A 270 kg press slides on two runner blocks on a single rail, and this part joins press to blocks. Take the rear block's centre as datum. The front block is 310 mm ahead. Each block is 70 mm wide and 84 mm long, with four M8 threads, 57 mm across and 45 mm along the rail. The press stands on a flat foot 190 mm wide, with 11 mm holes 80 mm either side of the rail, 15 mm behind the datum and 250 mm ahead of it. The foot lies over the blocks' threads, so nothing may stand above the joint. The punching force stays within the press, but the whole slide is thrown sideways at up to 6 m/s². Sixty a year.

Both bolt patterns lie in parallel planes, so a flat plate is enough. Sideways, 270 x 6 = 1.6 kN acts perhaps 300 mm up. Across bolts 160 mm apart that lifts one side with 3.0 kN, or 1.5 kN a bolt, which M10 takes easily.

The plate is S355, 15 mm thick. That thickness does two jobs. It gives the M10 screws 15 mm of thread, and it lets the eight M8 block screws be countersunk. The countersinks go 4.5 mm deep and leave 10.5 mm beneath, and the top stays flush for the press's foot.

It is 190 mm wide, like the foot, and 410 mm long: from 50 mm behind the datum to 360 mm ahead, so both blocks are covered over their full length. The outline is laser-cut from 20 mm plate. Rolled plate is not flat enough for two blocks on one rail, so both faces are milled, down to 15 mm and flat within 0.05 mm. Holes, countersinks and threads are made in a drill jig, because the blocks need them in true pattern. Then it is painted, with the top, the two blocks' seats and the threads masked, because paint in a joint creeps and lets the screws go slack.

The model, in CadQuery:

```python
"""Saddle. The datum, the rear block's centre, is at x = 0, y = -580; ahead is +Y. The underside, on the blocks, is at z = -244."""

import cadquery as cq

BED_TOP = 380
RAIL_35 = dict(over=48)
RAIL_25 = dict(over=36, along=45, across=57)
RAIL_BED_T = 4
RAIL_Z = BED_TOP + RAIL_BED_T
POST = 120
FOOT_T = 16
FOOT_Z = RAIL_Z + RAIL_35["over"]
SILL_Z = FOOT_Z + FOOT_T
SILL_TOP = SILL_Z + POST
SEAT_T = 12
PASS_LINE = 860
SADDLE_T, SADDLE_HALF, SADDLE_Y, SADDLE_BLOCK_Y = 15, 95, (-630, -220), (-580, -270)
SADDLE_Z = SILL_TOP + SEAT_T + RAIL_25["over"] - PASS_LINE
SHOE_BOLTS = [(x, y) for x in (-80, 80) for y in (-595, -330)]
CLEAR = {4: 4.5, 5: 5.5, 6: 6.6, 8: 9, 10: 11, 12: 13.5, 14: 16, 20: 22}


def both(half):
    return -half, half


def grid(u, v):
    return [(a, b) for a in both(u / 2) for b in both(v / 2)]


def countersink(body, size, points):
    """For ISO 10642."""
    head = round(2.24 * size + 0.1, 1)
    return body.faces(">Z").workplane(origin=(0, 0, 0)).pushPoints(points).cskHole(CLEAR[size], head, 90)


SADDLE_HOLES = [(a, y + b) for y in SADDLE_BLOCK_Y for a, b in grid(RAIL_25["across"], RAIL_25["along"])]

saddle = (
    cq.Workplane("XY", origin=(0, sum(SADDLE_Y) / 2, SADDLE_Z))
    .rect(2 * SADDLE_HALF, SADDLE_Y[1] - SADDLE_Y[0])
    .extrude(SADDLE_T)
    .edges("|Z")
    .fillet(10)
)
saddle = countersink(saddle, 8, SADDLE_HOLES)
saddle = saddle.faces(">Z").workplane(origin=(0, 0, 0)).pushPoints(SHOE_BOLTS).hole(10)

result = saddle
```
